- Anchors the after leg of a bait boat's carrying handle to an M4 screw that comes up from below.
- It drops from above into a round pocket in the plastic handle, 10 mm across at its flat seat and slightly wider upwards.
- A 6.2 mm hole in the seat holds a steel sleeve, 4.2 bore and 6 outside, whose end is flush with the seat. The screw's tip reaches 10 mm above the seat.
- The pocket opens through the handle's sloping back; its highest edge is about 28 mm above the seat, and its after side lies much lower. The part must stand out of it, so that it can be held while the screw is tightened.
- Screw torque 0.8 N m; lifting load up to 45 N on each.
- Rain and lake water; in plain sight.
- 4,000 a year.

The screw's preload is about 0.8 / (0.2 x 0.004) = 1,000 N. It lands on the sleeve's end, 14 mm², which makes some 70 MPa. Plastic would give way under that, so I turn the pin from 303 stainless, which cuts well and doesn't rust.

At 9.9 mm diameter it slides into the pocket and still overlaps the plastic seat round the 6.2 hole, which takes the 45 N. It is 29.5 mm long, so it stands just proud of the highest edge of the pocket and well out of the lower after side, where pliers can grip it. The sleeve is free to turn with the screw, so the pin must be held against nearly the whole 0.8 N m. That is 0.8 / 0.00495 = 160 N at its smooth rim, too much for fingers. Pliers with soft jaws hold it with a squeeze of some 400 N, at a friction of 0.2, and don't mark it. The M4 thread is 12 mm deep for 10 mm of screw, over a 3.3 mm drilling 15 deep, so the screw never bottoms. The lower edge has a 0.5 mm chamfer to find the pocket; the exposed top has 1 mm, so that it doesn't catch a hand. Tumbling takes off the burrs.

The part in build123d (millimetres):

```python
"""Handle pin."""

import math
from build123d import *

FOOTED = (Align.CENTER, Align.CENTER, Align.MIN)
PIN_D = 10
PIN_SEAT = 228
PIN_TOP = 257.5


def tan(degrees):
    return math.tan(math.radians(degrees))


def outline(corners, plane=Plane.XY):
    """A polygon through corners (u, v) or (u, v, radius)."""
    with BuildSketch() as sketch:
        with BuildLine():
            Polyline([c[:2] for c in corners], close=True)
        make_face()
        for u, v, radius in (c for c in corners if len(c) > 2 and c[2]):
            fillet(sketch.vertices().sort_by_distance((u, v, 0))[0], radius)
    return plane * sketch.sketch.face()


PIN_TAP = 12


def revolved(profile):
    """A solid of revolution about z from its outline (radius, z)."""
    with BuildPart() as part:
        revolve(outline(profile, Plane.XZ), Axis.Z)
    return part.part


def tapped_hole(d, core, thread, depth):
    """A blind hole up from z = 0: thread, tap drill and the drill's point."""
    return revolved([(0, 0), (d / 2, 0), (d / 2, thread), (core / 2, thread), (core / 2, depth), (0, depth + core / 2 * tan(31))])


with BuildPart() as pin:
    Cylinder(PIN_D / 2 - 0.05, PIN_TOP - PIN_SEAT, align=FOOTED)
    chamfer(pin.edges().sort_by(Axis.Z)[-1], 1)
    chamfer(pin.edges().sort_by(Axis.Z)[0], 0.5)
    add(tapped_hole(4, 3.3, PIN_TAP, PIN_TAP + 3), mode=Mode.SUBTRACT)

result = pin.part
```
